The inner ring of a ball slewing bearing has a radial hole, 11 mm across, through which its 10 mm balls are fed; this part shuts the hole and completes the race there. Measured from the bearing's axis, the hole runs from the ring's bore at 25 mm to its outside at 62 mm, and the race is a gothic arch of 5.2 mm arcs for balls on 62.25 mm radius, which roll over the joint with up to about 2 kN each at 45°. Grease must not escape inward, the part must not turn or creep, and it has to come out again for repair; the ring is 23 mm high and has screws at 45 mm radius, 22.5° to each side of the hole. 600 a year.

A ball crosses the joint at every pass, so the plug needs the ring's own hardness: 42CrMo4, turned from bar, its end induction hardened. The shank is 10.98 mm and runs from 26 to 60.5 mm, inside the ring at both ends. The race is milled across the outer end slightly proud, then ground with the plug pinned in the ring, so that no step is left.

One cross hole of 5 mm at 44 mm radius, parallel to the bearing's axis, takes a dowel that fixes both depth and angle, but would also let the plug in half a turn round, where the ground race may leave a step. So the inner end is marked on the side of the ring's top before grinding, and once the balls are in, the plug goes back into the same ring with its mark up. The ball's radial push is about 2,000 × 0.71 = 1,420 N, or 36 MPa in the dowel's two shear planes.

A groove of 8.5 mm diameter, 2 mm wide, lies inward of the dowel and holds an O-ring against the grease. An M4 thread in the inner end lets a screw pull the plug out.

The model, in FreeCAD:

```python
"""Filling plug. The ring's axis is its x axis."""

import math
import FreeCAD as App
import Part
from FreeCAD import Vector

LEAD = 0.5  # lead-in chamfer
PITCH = {2.5: 0.45, 3: 0.5, 4: 0.7, 5: 0.8, 6: 1, 8: 1.25}  # ISO metric coarse
RACE_D = 124.5
BALL_D = 10
RACE_ARC, RACE_PLAY = 5.2, 0.01  # gothic arch
RACE_OFF = (RACE_ARC - BALL_D / 2 - RACE_PLAY) * math.sqrt(0.5)  # the arcs' centres, for contact at 45 degrees
STEER_M = 2
RING_TEETH = 110
RING_OD = STEER_M * (RING_TEETH + 2)
FILL_D = 11
FILL_PIN_R = 44
FILL_PIN = 5
FILL_FROM, FILL_TO = 26, 60.5  # the plug's hardened end closes the race, and is ground with it
FILL_GROOVE, FILL_THREAD = (8.5, 36, 38), 6  # for its O-ring: diameter, from, to; an M4 thread to pull it by
FILL_SECTION = [
    (0, FILL_FROM),
    (FILL_D - 0.02 - 2 * LEAD, FILL_FROM),
    (FILL_D - 0.02, FILL_FROM + LEAD),
    (FILL_D - 0.02, FILL_TO - 0.3),
    (FILL_D - 0.02 - 2 * 0.3, FILL_TO),
    (0, FILL_TO),
]


def turned(section):
    """A round piece about the z axis, from the (diameter, height) corners of its half section."""
    points = [Vector(0, d / 2, z) for d, z in section]
    face = Part.Face(Part.makePolygon(points + points[:1]))
    return face.revolve(Vector(0, 0, 0), Vector(0, 0, 1), 360)


def sleeve(bore, outside, long, low=0):
    return turned([(bore, low), (outside, low), (outside, low + long), (bore, low + long)])


def point_of(d):
    """Height of a 118 degree drill point."""
    return d / 2 / math.tan(math.radians(59))


def core_of(d):
    """Tap drill."""
    return round(d - PITCH[d] + 0.001, 2 if d < 3 else 1)


def drilled_for(d, deep):
    """Depth of the tap drill under a blind thread."""
    return deep + 2 * PITCH[d]


def tapped(d, deep, mouth=0.3):
    """A blind thread down from z = 0, with its tap drill's hole under it."""
    core, drilled = core_of(d), drilled_for(d, deep)
    return turned([(0, 0), (d + 2 * mouth, 0), (d, -mouth), (d, -deep), (core, -deep), (core, -drilled), (0, -drilled - point_of(core))])


def groove(d, low, high, outside=RING_OD):
    return sleeve(d, outside, high - low, low)


def race_arch(side):
    """The section of the gothic-arch race; side is 1 on the outer ring and -1 on the inner."""
    # drawn below the ring's axis, so that the revolved seam stays clear of the plug
    z = -(RACE_D / 2 - side * RACE_OFF)
    half_height = math.sqrt(RACE_ARC**2 - RACE_OFF**2)
    half_width = RACE_ARC - RACE_OFF
    low, high = Vector(0, 0, z - half_height), Vector(0, 0, z + half_height)
    right = Part.Arc(low, Vector(half_width, 0, z), high).toShape()
    left = Part.Arc(high, Vector(-half_width, 0, z), low).toShape()
    return Part.Face(Part.Wire([right, left]))


plug = turned(FILL_SECTION)
race = race_arch(-1).revolve(Vector(0, 0, 0), Vector(1, 0, 0), 360)
thread = tapped(4, FILL_THREAD)
thread.Placement = App.Placement(Vector(0, 0, FILL_FROM), App.Rotation(Vector(1, 0, 0), 180))
pin = Part.makeCylinder(FILL_PIN / 2, 2 * FILL_D, Vector(-FILL_D, 0, FILL_PIN_R), Vector(1, 0, 0))

plug = plug.cut(race)
plug = plug.cut(groove(*FILL_GROOVE))
plug = plug.cut(thread)
plug = plug.cut(pin)

result = plug
Part.show(result)
```
